A servo motor in a robot's forearm drives a 40-tooth pulley beside it, one to one, through a toothed belt (HTD 5M, 15 mm wide), and needs a pulley of its own. Measured from the shoulder on the motor's shaft, the shaft is Ø19 and 39.5 mm long, with a 6 × 6 key 25 long and an M6 thread in its end for a screw with a Ø26 × 2 washer; the belt's middle runs at 35 mm. The other pulley stops the belt from creeping toward the motor, so this one must stop it from creeping away. Torque is 3.6 Nm, with peaks of 9 Nm, at up to 4,500 rpm; the pulley, already on the motor's shaft, goes in through a round 80 mm opening, and 300 are needed a year.

One to one means 40 teeth, which gives Ø62.5 over the teeth. A single rim of Ø68 on the far side holds the belt and still passes the 80 mm opening. With the motor side open, a cutter can mill the grooves from there up to the rim. The toothed track is 17 mm wide for the 15 mm belt and centred at 35, so the middle of the belt's pull falls within the shaft's length.

The bore ends at 40 mm, half a millimetre past the shaft, so the washer clamps the hub and not the shaft's end. It lies in a Ø28 recess with the screw's head. The keyway opens into this recess, and a broach can pass through. At 9 Nm the key carries 9,000 / 9.5 = 950 N, about 21 MPa on its flank. The Ø30 hub leaves 2.4 mm of wall over the keyway's corners.

C45 is turned, milled and broached, then blackened.

CAD program (build123d, mm):

```python
"""A5 motor pulley. The shoulder on the motor's shaft lies at z = -221.5, and the shaft points along +z."""

from math import cos, pi, radians, sin, sqrt
from typing import NamedTuple
from build123d import *

class Motor(NamedTuple):
    """A servo motor: z = 0 is its flange face, and its shaft points along +z."""
    side: float
    length: float
    flange: float
    pcd: float
    bolt: int
    spigot: float
    shaft: float
    reach: float
    key: tuple  # width, height, length
    end_thread: int


WRIST_MOTOR = Motor(100, 165, 10, 100, 6, 80, 19, 40, (6, 6, 25), 6)  # IEC flange FF100
ARM_BACK = -214
BELT_PITCH = 5
PITCH_LINE = 0.57
GROOVE_DEPTH, GROOVE_R, GROOVE_FLANK, GROOVE_TIP = 2.16, 1.56, 6, 0.48  # pulley groove H5M of ISO 13050
ARM_TEETH = 40
TOOTH_WIDTH = 17
A5_TRACK = -195
A4_TRACK = -173
SLIDE_THICK = 8
X = Vector(1, 0, 0)
Z = Vector(0, 0, 1)


def polar(r, angle):
    return r * cos(radians(angle)), r * sin(radians(angle))


def spun(points, plane=Plane.XY, mode=Mode.ADD, blend=0, coves=()):
    """Revolves an outline of (radius, z) about the plane's normal; blend rounds its corners off the axis, but for the coves, each a corner with a radius of its own."""
    side = Plane(plane.origin, plane.x_dir, -plane.y_dir)
    with BuildSketch(mode=Mode.PRIVATE) as outline:
        with BuildLine():
            Polyline(*points, close=True)
        make_face()
        if blend:
            fillet([v for v in outline.vertices() if v.X > 0 and (round(v.X), round(v.Y)) not in dict(coves)], blend)
        for corner, r in coves:
            fillet(outline.vertices().sort_by_distance(Vector(corner))[0], r)
    return revolve(side * outline.sketch.face(), Axis(plane.origin, plane.z_dir), mode=mode)


def stepped(start, *steps):
    """(radius, z) along a run of (diameter, end) steps."""
    ends = [start, *(end for _, end in steps)]
    return [point for (d, end), begin in zip(steps, ends) for point in ((d / 2, begin), (d / 2, end))]


def turned(outside, inside=None, edge=0.5):
    """The closed outline of a turned piece, with a lead-in chamfer on each square outer corner."""
    points = outside + (inside or [(0, outside[0][1]), (0, outside[-1][1])])[::-1]
    outline = []
    for k, here in enumerate(points):
        a, b = Vector(*points[k - 1]) - Vector(*here), Vector(*points[(k + 1) % len(points)]) - Vector(*here)
        drilled = k >= len(outside) and here[0] < 7.4
        if not drilled and abs(a.dot(b)) < 1e-6 and b.cross(a).Z > 0 and min(a.length, b.length) > 2.2 * edge:
            outline += [tuple(Vector(*here) + way.normalized() * edge)[:2] for way in (a, b)]
        else:
            outline.append(here)
    return outline


def keyway_top(d, key):
    """From the axis to the floor of a DIN 6885 hub keyway."""
    return d / 2 + 0.4 * key[1] + 0.3


def keyway(d, key, z0, z1):
    with Locations((0, 0, z0)):
        Box(keyway_top(d, key), key[0], z1 - z0, align=(Align.MIN, Align.CENTER, Align.MIN), mode=Mode.SUBTRACT)


def pulley_d(teeth):
    return round(teeth * BELT_PITCH / pi - 2 * PITCH_LINE, 2)


def groove_side(teeth):
    """Half a belt groove on +x: its root, both ends of its flank, and the middle and the end of the tooth's rounded tip."""
    r, flank, aside = pulley_d(teeth) / 2, Vector(polar(1, GROOVE_FLANK)), Vector(polar(1, GROOVE_FLANK + 90))
    start = X * (r - GROOVE_DEPTH + GROOVE_R) + aside * GROOVE_R
    beside = start + aside * GROOVE_TIP
    tip = beside + flank * (sqrt((r - GROOVE_TIP) ** 2 - beside.dot(aside) ** 2) - beside.dot(flank))
    return [X * (r - GROOVE_DEPTH), start, *(tip + way.normalized() * GROOVE_TIP for way in (-aside, tip.normalized() - aside, tip))]


def belt_grooves(teeth, z):
    """Cuts a toothed pulley's grooves from z upward."""
    left, right = ([Vector(p.X, way * p.Y) for p in groove_side(teeth)] for way in (1, -1))
    with BuildSketch(mode=Mode.PRIVATE) as groove:
        with BuildLine():
            ThreePointArc(left[1], left[0], right[1])
            for side in (left, right):
                Line(*side[1:3])
                ThreePointArc(*side[2:])
            Polyline(right[4], right[4] + X, left[4] + X, left[4])
        make_face()
    cutter = extrude(Pos(0, 0, z) * groove.sketch, TOOTH_WIDTH, Z, mode=Mode.PRIVATE)
    with PolarLocations(0, teeth):
        add(cutter, mode=Mode.SUBTRACT)


ARM_PULLEY_D, ARM_PULLEY_RIM, RIM_THICK, PULLEY_HUB = pulley_d(ARM_TEETH), 68, 1.5, 30
HUB_START = ARM_BACK - SLIDE_THICK + 0.5
HUB_END = HUB_START + WRIST_MOTOR.reach
A5_MOTOR_PULLEY = turned(stepped(HUB_START, (PULLEY_HUB, A5_TRACK), (ARM_PULLEY_D, A5_TRACK + TOOTH_WIDTH), (ARM_PULLEY_RIM, A5_TRACK + TOOTH_WIDTH + RIM_THICK), (PULLEY_HUB + 8, A4_TRACK - 0.5)),
                         stepped(HUB_START, (WRIST_MOTOR.shaft, HUB_END), (28, A4_TRACK - 0.5)))
outline = A5_MOTOR_PULLEY
track = A5_TRACK

with BuildPart() as pulley:
    spun(outline)
    belt_grooves(ARM_TEETH, track)
    keyway(WRIST_MOTOR.shaft, WRIST_MOTOR.key, HUB_START, HUB_END)

result = pulley.part
```
